This is the structural middle of a 35.5 x 15 mm model-aircraft servo, between a bottom cover at z 0 and a top cover, 33.5 x 13.4 mm inside, at z 16; the origin is under its centre, and four 1.4 mm screws pass at x ±16.1, y ±5.9. It holds a 15 mm motor at x -8.55, face at z 14.6, with a 5 mm nose and M1.6 screws at y ±5; a 4.02 mm bush at x -1.35; two 2.03 mm pegs at x -11.52, y ±2.97; a 9 x 2.5 mm bearing at x 7.85, top at z 16, above a 9.6 mm potentiometer with a 7 mm pilot and M1.6 screws 6.8 mm out at 35° and 215°; a 15.2 x 13.2 x 0.8 mm board at z 0; and a 4.6 x 2.5 mm lead grommet at z 2.1 in the +x end, over a tongue of the bottom cover 4.4 mm wide and 0.85 mm high. It clears three gear wheels over its deck: 12.54 mm at x -1.35 from z 16.17, 12.15 mm at x -8.85 from z 17.25, and 12.9 mm at x 7.85 from z 18.45. It must shed motor heat, stop a 1.4 mm lug at 4.7 mm radius 85° each way against 1.2 N m, and stay red; 20,000 a year.

Heat and accurate axes both point to aluminium. I mill 6061-T6 from flat bar in two set-ups and anodise it red.

The motor bore is 15.1 mm in a 15 mm case, so it breaks through both sides. Windows 5 mm wide replace the feather edges with edges 0.38 mm thick. The motor's face leaves a 1.4 mm deck, and the bush's blind seat, 1.1 mm deep, keeps a 0.3 mm floor over the motor.

The board and potentiometer share a bay 12.5 mm deep, with 2.1 mm corners for a 4 mm cutter. A wider rebate at its mouth seats the board. Above the bay the deck is 3.5 mm thick, enough for the 2.5 mm bearing and a 1 mm ledge under it.

Lands 2 mm high at both ends enter the top cover with 0.05 mm of play each side. A curved track cut in one land forms the two stops. At 1.2 N m the lug pushes on them with 1.2 / 0.0047 = 255 N.

The model, in build123d:

```python
"""Middle case."""

import math
from build123d import *

LENGTH = 35.5
WIDTH = 15
BASE_H = 3.6
CASE_H = 16
CORNER_R = 1
LEAD_IN = 0.3
SCREW_X, SCREW_Y, SCREW_FREE = 16.1, 5.9, 1.6
OUTPUT_X = 7.85
STOP_ANGLE = 85
MESHES = [(0.3, 20, 7.2, 0.04, (7, 0.6, 2.95), (41, -0.6, 12.54)),
          (0.3, 20, 7.5, 0.04, (10, 0.75, 3.95), (40, -0.75, 12.15)),
          (0.3, 25, 7.5, 0.03, (10, 0.55, 3.84), (40, -0.55, 12.27)),
          (0.5, 25, 9.2, 0.02, (12, 0.3, 7.3), (26, -0.85, 12.9))]
SPACING = [mesh[2] for mesh in MESHES]
MIDDLE_X = OUTPUT_X - SPACING[3]
MOTOR_X = MIDDLE_X - SPACING[0]
EDGE = 0.1
BUSH_D = 4
BUSH_SEAT_DEPTH = 1.1
LOWER_BEARING = (4, 9, 2.5)
LOWER_SEAT_D = LOWER_BEARING[1] - 0.01
LUG_W = 1.4
STOP_R = 4.7
PEG_D = 2
PEG_R = 4.2
PEG_ANGLE = 135
MOTOR_D = 15
NOSE_D = 5
MOTOR_PCD = 10
SMALL_SCREW_D = 1.6
SMALL_SCREW_FREE = 1.7
SUNK_HEAD_D, SUNK_HEAD_EDGE = 3, 0.25  # ISO 7046
COUNTERSINK_D = SUNK_HEAD_D + 2 * SUNK_HEAD_EDGE
DECK_T, WINDOW_W = 1.4, 5
MOTOR_BORE = MOTOR_D + 0.1
LAND_H, LAND_PLAY, LAND_GAP = 2, 0.05, (-15.2, 5.2)  # the lands locate the top cover
TRACK_W = 2  # the stop lug's track, and its notch over a tapped hole
BAY_X0, BAY_X1, BAY_W, BAY_DEPTH, BAY_CORNER, BAY_R = 0, 16.65, 12.4, 12.5, 19.7, 2.1  # room for board and potentiometer
REBATE_W = 13.4
BOARD_T = 0.8
BOARD_PLAY = 0.1
POT_PILOT_D, POT_SCREW_R, POT_SCREW_ANGLE = 7, 6.8, 35
SIDE_WALL = 0.8
END_WALL = 1
ROOM_CORNER = 19.95
LEAD_Z = 5.7
OUTLET_NECK_W = 4.6
OUTLET_NECK_H = 2.5
OUTLET_WALL = LENGTH / 2 - BAY_X1
LOW = (Align.CENTER, Align.CENTER, Align.MIN)
HIGH = (Align.CENTER, Align.CENTER, Align.MAX)
SCREW_PLACES = [(i * SCREW_X, j * SCREW_Y) for i in (-1, 1) for j in (-1, 1)]
MOTOR_SCREW_PLACES = [(MOTOR_X, j * MOTOR_PCD / 2) for j in (-1, 1)]


def polar(r, angle, x=0):
    return x + r * math.cos(math.radians(angle)), r * math.sin(math.radians(angle))


POT_SCREW_PLACES = [polar(POT_SCREW_R, POT_SCREW_ANGLE + a, OUTPUT_X) for a in (0, 180)]
PEG_PLACES = [polar(PEG_R, j * PEG_ANGLE, MOTOR_X) for j in (-1, 1)]
TRACK_ANGLE = STOP_ANGLE - math.degrees((TRACK_W - LUG_W) / 2 / STOP_R)


def room_corners(inset=0):
    """The inside of the top cover at its rim; the cut corners hold the case screws."""
    x, y, corner = LENGTH / 2 - END_WALL - inset, WIDTH / 2 - SIDE_WALL - inset, ROOM_CORNER - inset * math.sqrt(2)
    quarter = [(x, corner - x), (corner - y, y)]
    upper = quarter + [(-u, v) for u, v in reversed(quarter)]
    return upper + [(u, -v) for u, v in reversed(upper)]


def bay_corners(width):
    """The electronics bay; its cut corners pass the case screws."""
    side = [(BAY_X1, BAY_CORNER - BAY_X1), (BAY_CORNER - width / 2, width / 2), (BAY_X0, width / 2)]
    return side + [(x, -y) for x, y in reversed(side)]


with BuildPart() as case:
    with BuildSketch():
        RectangleRounded(LENGTH, WIDTH, CORNER_R)
    extrude(amount=CASE_H)
    with BuildSketch(Plane.XY.offset(CASE_H)):  # a land at each end enters the top cover
        Polygon(*room_corners(LAND_PLAY), align=None)
    extrude(amount=LAND_H)
    chamfer(case.edges().group_by(Axis.Z)[-1], LEAD_IN)
    with Locations((sum(LAND_GAP) / 2, 0, CASE_H)):
        Box(LAND_GAP[1] - LAND_GAP[0], WIDTH, LAND_H, align=LOW, mode=Mode.SUBTRACT)
    with BuildSketch(Plane.XY.offset(CASE_H)):  # the ends of this track are the hard stops
        with BuildLine():
            track = CenterArc((OUTPUT_X, 0), STOP_R, -TRACK_ANGLE, 2 * TRACK_ANGLE, mode=Mode.PRIVATE)
        SlotArc(track, TRACK_W)
        with Locations(polar((STOP_R + POT_SCREW_R) / 2, POT_SCREW_ANGLE, OUTPUT_X)):
            SlotCenterToCenter(POT_SCREW_R - STOP_R, TRACK_W, rotation=POT_SCREW_ANGLE)
    extrude(amount=LAND_H, mode=Mode.SUBTRACT)
    with Locations((MOTOR_X, 0)):  # the motor is as wide as the case
        Cylinder(MOTOR_BORE / 2, CASE_H - DECK_T, align=LOW, mode=Mode.SUBTRACT)
        Box(WINDOW_W, WIDTH, CASE_H - DECK_T, align=LOW, mode=Mode.SUBTRACT)
        Cone(MOTOR_BORE / 2 + EDGE, MOTOR_BORE / 2, EDGE, align=LOW, mode=Mode.SUBTRACT)
    for width, depth in ((BAY_W, BAY_DEPTH), (REBATE_W, BOARD_T + BOARD_PLAY)):
        with BuildSketch() as bay:
            Polygon(*bay_corners(width), align=None)
            fillet(bay.vertices(), BAY_R)
        extrude(amount=depth, mode=Mode.SUBTRACT)
    with Locations((LENGTH / 2, 0)):  # notch for the lead
        Box(4 * OUTLET_WALL, OUTLET_NECK_W, LEAD_Z + OUTLET_NECK_H / 2 - BASE_H, align=LOW, mode=Mode.SUBTRACT)
    with Locations((OUTPUT_X, 0, CASE_H + LAND_H)):
        Cylinder(LOWER_SEAT_D / 2, LAND_H + LOWER_BEARING[2], align=HIGH, mode=Mode.SUBTRACT)
        Cone(LOWER_SEAT_D / 2, LOWER_SEAT_D / 2 + LEAD_IN, LEAD_IN, align=HIGH, mode=Mode.SUBTRACT)
    with BuildSketch():
        for places, d in ((SCREW_PLACES, SCREW_FREE), (POT_SCREW_PLACES, SMALL_SCREW_D), ([(OUTPUT_X, 0)], POT_PILOT_D)):
            with Locations(places):
                Circle(d / 2)
    extrude(amount=CASE_H + LAND_H, mode=Mode.SUBTRACT)
    with Locations((MIDDLE_X, 0, CASE_H)):
        Cylinder(BUSH_D / 2, BUSH_SEAT_DEPTH, align=HIGH, mode=Mode.SUBTRACT)
        Cone(BUSH_D / 2, BUSH_D / 2 + 2 * EDGE, 2 * EDGE, align=HIGH, mode=Mode.SUBTRACT)
    with Locations([(x, y, CASE_H) for x, y in MOTOR_SCREW_PLACES]):
        CounterSinkHole(SMALL_SCREW_FREE / 2, COUNTERSINK_D / 2, DECK_T, 90)
    for places, d, lead_in in (([(MOTOR_X, 0)], NOSE_D, EDGE), (PEG_PLACES, PEG_D, 2 * EDGE)):
        with Locations([(x, y, CASE_H) for x, y in places]):
            CounterSinkHole(d / 2, d / 2 + lead_in, DECK_T, 90)

result = case.part
```
